A runner hangs under a beam on two shoulder screws, with a compression spring round each. The part sits between the spring's upper end and the beam.

- Spring: 12 mm outside, 9.6 mm inside, free length 59 mm, 1.46 N/mm, solid at 16.2 mm. It must push with 14.6 N when the runner hangs at rest.
- The beam's underside is then 50.5 mm above the runner's back.
- The screw's 5 mm shoulder passes through the part and through a slot in the beam, 5.1 mm wide and 10.5 mm long. The screw stands 3 mm from one end of the slot and leans up to 12° along it.
- A boss on the runner, 9.2 mm across and 13 mm high, stands inside the spring's lower end.
- The runner's rise must end at 28 mm, before the spring is solid.
- It moves often, without lubrication. 1,200 a year.

Three jobs meet in one small round piece: bridge the slot, centre the spring and stop the runner. It is turned from acetal bar, drilled and parted off in one chucking. Acetal slides dry on both the steel screw and the beam.

The spring gives 14.6 N when closed by 10 mm, to 49 mm, which leaves 1.5 mm for the flange. At 12 mm across, the flange matches the spring and rests on 3.4 mm of beam on each side of the slot.

Below it a 9.2 mm pilot enters the spring with 0.2 mm of play all round. It is 8 mm long, so it meets the runner's boss after 49 - 13 - 8 = 28 mm. The spring is then 21 mm long, still clear of solid. The 5.3 mm bore runs freely on the shoulder. Nothing fastens the seat, so it can lean with its screw.

CAD program (CadQuery, mm):

```python
"""Spring seat, drawn upside down: z points down from the beam. Its flange bears under the beam at z = 0, and bridges the slot."""

import cadquery as cq

BORE_LEAD = 0.4
SPRING_D = 12
SPRING_PILOT, SEAT_T, SEAT_H, SEAT_BORE = 9.2, 1.5, 8, 5.3

seat = (
    cq.Workplane("XY")
    .circle(SPRING_D / 2)
    .extrude(SEAT_T)
    .faces(">Z")
    .workplane()
    .circle(SPRING_PILOT / 2)
    .extrude(SEAT_H)
    .faces(">Z")
    .edges()
    .chamfer(BORE_LEAD)
    .faces(">Z")
    .workplane()
    .hole(SEAT_BORE)
)

result = seat
```
